The right door of a printer's enclosure hangs on this part, which is fixed to a 1760 mm post that takes M5 screws in its inner side face, on a line 27 mm behind the front plane, but none in front; 40 are needed a year. Beams close the opening at the post's foot and head, 1760 mm apart. Three hinges lie on the front plane, 42, 861 and 1680 mm above the post's foot, each with two M5 screws 15 mm above and below its middle and 36.5 mm inward from the post's side face, with the pin at 51.5 mm and the shut door's edge at 53 mm. The leaf weighs about 12 kg, and with 300 N hung on its handle while it stands open, the top hinge pulls forward with (300 N x 823 mm + 120 N x 424 mm) / 1638 mm = 180 N; an earth strap is also screwed on, 280 mm above the foot.

The post takes no screws in front, where the hinges need a face, so the part is an angle. Stock 50 x 50 x 4 mm in 6063-T6, sawn to length and drilled, needs no die for 40 a year. A length of 1760 mm would leave no play between the beams for the saw's tolerance or for paint, so the part is 1758 mm long, 1 mm short of the beam at each end. The holes are set out from mid-height, which keeps them level with the hinges and the post's screws.

The front leg covers 50 mm of the opening and ends 3 mm from the door's edge. The top hinge's pull bends it about its root, 47.5 mm from the pin. Counting only the hinge's own 50 mm of length, that is 180 N x 47.5 mm / 133 mm³ = 64 MPa, well within what the alloy bears.

Six 6.4 mm holes in this leg take pressed-in M5 nuts, because 4 mm of aluminium is a short thread for a door that is opened daily. The side leg has six 5.5 mm holes on the post's screw line. Five hold the jamb, at heights clear of the hinges, and the one at 280 mm takes the earth strap's screw.

The model, in OpenSCAD:

```openscad
// Right jamb. The origin is on its outer corner at mid-height, x toward the post, y to the rear.
// HINGE_Z and JAMB_EARTH_Z are heights above the floor, which lies 140 mm under the post's foot.

$fn = 96;

SIDES = [-1, 1];  // below, above
CLEAR_5 = 5.5;
CLINCH_5 = 6.4;  // shank
SIZE = 2000;
HALF = SIZE / 2;
FLOOR_GAP = 40;
PROFILE_H = 100;
INNER = HALF - PROFILE_H;
SILL = FLOOR_GAP + PROFILE_H;
LINTEL = SIZE - PROFILE_H;
POST_L = LINTEL - SILL;
MID_Z = (SILL + LINTEL) / 2;
TRIM_SLOT = 27;
JAMB_W = 50;
JAMB_T = 4;
JAMB_PLAY = 1;  // to the beam at each end, for the saw's tolerance and paint
JAMB_L = POST_L - 2 * JAMB_PLAY;
JAMB_HOLES = [-740, -380, 60, 380, 740];  // from mid-height, clear of the hinges
DOOR_GAP = 3;
HINGE_X = INNER - JAMB_W - DOOR_GAP / 2;
HINGE_Z = [182, 1001, 1820];
HINGE_HOLE = 15;
JAMB_EARTH_Z = 420;
eps = 0.01;

JAMB_STRIP_HOLES = concat([JAMB_EARTH_Z - MID_Z], JAMB_HOLES);
JAMB_SCREWS = [for (z = JAMB_STRIP_HOLES) [0, TRIM_SLOT, z]];
JAMB_NUTS = [
    for (z = HINGE_Z, s = SIDES)
        [HINGE_X + HINGE_HOLE - INNER, 0, z + s * HINGE_HOLE - MID_Z]
];

// Holes from each point along the turned z axis.
module drill(points, turn, d, depth) {
    for (p = points)
        translate(p)
            rotate(turn)
                translate([0, 0, -eps])
                    cylinder(d = d, h = depth + 2 * eps);
}

module jamb() {
    difference() {
        union() {
            translate([-JAMB_W, 0, -JAMB_L / 2])
                cube([JAMB_W, JAMB_T, JAMB_L]);
            translate([-JAMB_T, 0, -JAMB_L / 2])
                cube([JAMB_T, JAMB_W, JAMB_L]);
        }
        drill(JAMB_SCREWS, [0, -90, 0], CLEAR_5, JAMB_T);
        drill(JAMB_NUTS, [-90, 0, 0], CLINCH_5, JAMB_T);
    }
}

jamb();
```
